Please design the front wall of the case on a robot's deck. It closes the case against rain and props the front of the plate that carries the arm.

The deck is z = 0 and the plate's underside is at 60.5 mm. A folded cover, 157 mm wide inside, passes over both sides. M4 screws enter at x = ±43 from the middle: from below they reach 7 mm into the wall, from above 8 mm. Along the robot there are 12 mm for the wall, and nothing is mounted on it.

With the arm stretched forward, the wall is pressed down with about 400 N, and a shock may bring six times that. Four a year; weight matters.

The load is small for a wall this wide, so the screws set the thickness. An M4 thread in an edge wants metal on both sides, and 8 mm leaves 2 mm each.

The wall is a 6061-T6 plate, laser-cut 0.5 mm over size and milled on its edges to 156.9 x 60.5 mm, just narrow enough for the cover. The laser alone strays by about 0.2 mm in 8 mm plate, and the cover leaves only 0.1. Four M4 threads, 9.5 mm deep, go into its top and bottom edges in a jig.

Between them, a pocket of 146 x 34.5 mm is milled from the inside and leaves a 2 mm skin, which saves about 80 g. The margins above and below are 13 mm, since the tap drill goes in 11.5. Through the pocket, 156.9 x 8 - 146 x 6 = 379 mm² still carry the load: 1.1 MPa on average, or 6 in a shock. The skin also bends, as its middle lies 3 mm outside the middle of the loaded edge: 400 / 156.9 = 2.55 N per mm of width give 2.55 x 3 x 6 / 2² = 11.5 MPa. Together that is about 13 MPa, or 75 in a shock, and 6061-T6 yields at about 240. The outer face stays plain, with no hole for rain, and liquid gasket closes the seams to deck, plate and cover.

The model, in OpenSCAD:

```openscad
// Case front wall. It lies flat: y is up from the deck, and z points to the rear, into the case, from the middle of the wall's thickness.

$fn = 96;

PITCH = 0.7;  // M4
CASE_W = 160;
CASE_H = 70;
CASE_SKIN = 1.5;
CASE_T = 8;
CASE_WALL_H = CASE_H - CASE_SKIN - CASE_T;
CASE_WALL_SCREW = 43;
eps = 0.01;

module rounded_rectangle(w, h, r) {
    offset(r = r) square([w - 2 * r, h - 2 * r], center = true);
}

// A metric thread, down from z = 0. It has the tap drill's hole and point under it.
module tapped(d, depth, pitch) {
    core = d - pitch;
    floor_z = -depth - 2 * pitch;
    rotate_extrude()
        polygon([
            [0, eps],
            [d / 2, eps],
            [d / 2, -depth],
            [core / 2, -depth],
            [core / 2, floor_z],
            [0, floor_z - 0.18 * core]
        ]);
}

difference() {
    translate([-(CASE_W - 2 * CASE_SKIN - 0.1) / 2, 0, -CASE_T / 2])
        cube([CASE_W - 2 * CASE_SKIN - 0.1, CASE_WALL_H, CASE_T]);

    translate([0, CASE_WALL_H / 2, 2 - CASE_T / 2])
        linear_extrude(CASE_T - 2 + eps)
            rounded_rectangle(CASE_W - 14, CASE_WALL_H - 26, 8);

    for (s = [-1, 1], end = [[0, -1], [CASE_WALL_H, 1]])
        translate([s * CASE_WALL_SCREW, end[0], 0])
            rotate([-90 * end[1], 0, 0])
                tapped(4, 9.5, PITCH);
}
```
